Behind a robot's elbow the suction hose leaves the arm and hangs in a free loop to its blower, and one bracket holds it there. Taking the elbow's axis as datum, x to the rear and y up, the bracket fixes to a flat cast face by two M8 threads at (131.4, 87.8) and (87.8, 131.4), the casing behind that face ends at a radius of 180 mm, and the M8 screw of the hose's clamp enters from behind at (232, 178), with the hose's centre line 55 mm in front of the clamp's seat. The hose may pull with 100 N in any direction; 200 brackets a year.

All three holes can lie in one plane, so a flat plate does the job without a bend: 5 mm S235, laser-cut and painted.

The clamp's hole is 292 mm from the axis, 112 mm outside the casing's rim, and its screw can be reached from behind. The outline tapers from the two fixing screws toward the clamp, as the bending does. A pull square to the plate and toward the casing bends it most at the rim, where it is 84 mm wide: 100 × 112 / 350 mm³ = 32 MPa. A pull away from the casing lifts it off the rim and bends it most across the two fixing holes, 135 mm from the clamp, where they leave 77 mm of width: 100 × 135 / 321 = 42 MPa. A pull along the plate acts 57.5 mm off the middle of its thickness and bends it most beside the clamp's hole: 5,750 / 153 = 38 MPa. The worst pull slants, and bends it at the fixing holes with 100 × √(135² + 57.5²) / 321 = 46 MPa, a fifth of the steel's yield point of 235 MPa.

All holes are 9 mm, and their centres keep at least 12 mm from the edge. The corners are rounded by 10 and 14 mm, as the plate stands out beside the arm.

The model, in build123d:

```python
"""Hose stay."""

import math
from build123d import *

CLEAR = {3: 3.4, 4: 4.5, 5: 5.5, 6: 6.6, 8: 9, 10: 11, 12: 13.5, 16: 17.5, 20: 22}
STAY = [(134, 67, 10), (258, 168, 14), (238, 202, 14), (64, 138, 10)]
STAY_THICK = 5
STAY_END = (232, 178)


def on_circle(angles, circle):
    return [(circle / 2 * math.cos(math.radians(a)), circle / 2 * math.sin(math.radians(a))) for a in angles]


def outline(corners):
    """A flat face through corners (x, y) or (x, y, radius), its normal along +z."""
    turn = sum(a[0] * b[1] - a[1] * b[0] for a, b in zip(corners, [*corners[1:], corners[0]]))
    face = Face(Wire.make_polygon([c[:2] for c in (corners if turn > 0 else corners[::-1])]))
    for x, y, radius in (c for c in corners if len(c) > 2):
        face = face.fillet_2d(radius, [face.vertices().sort_by_distance((x, y, 0))[0]])
    return face


STAY_SCREWS = on_circle((33.75, 56.25), 316)


def holes(spots, d):
    with Locations(spots):
        Circle(d / 2, mode=Mode.SUBTRACT)


with BuildPart() as stay:
    with BuildSketch():
        add(outline(STAY))
        holes([*STAY_SCREWS, STAY_END], CLEAR[8])
    extrude(amount=STAY_THICK)

result = stay.part
```
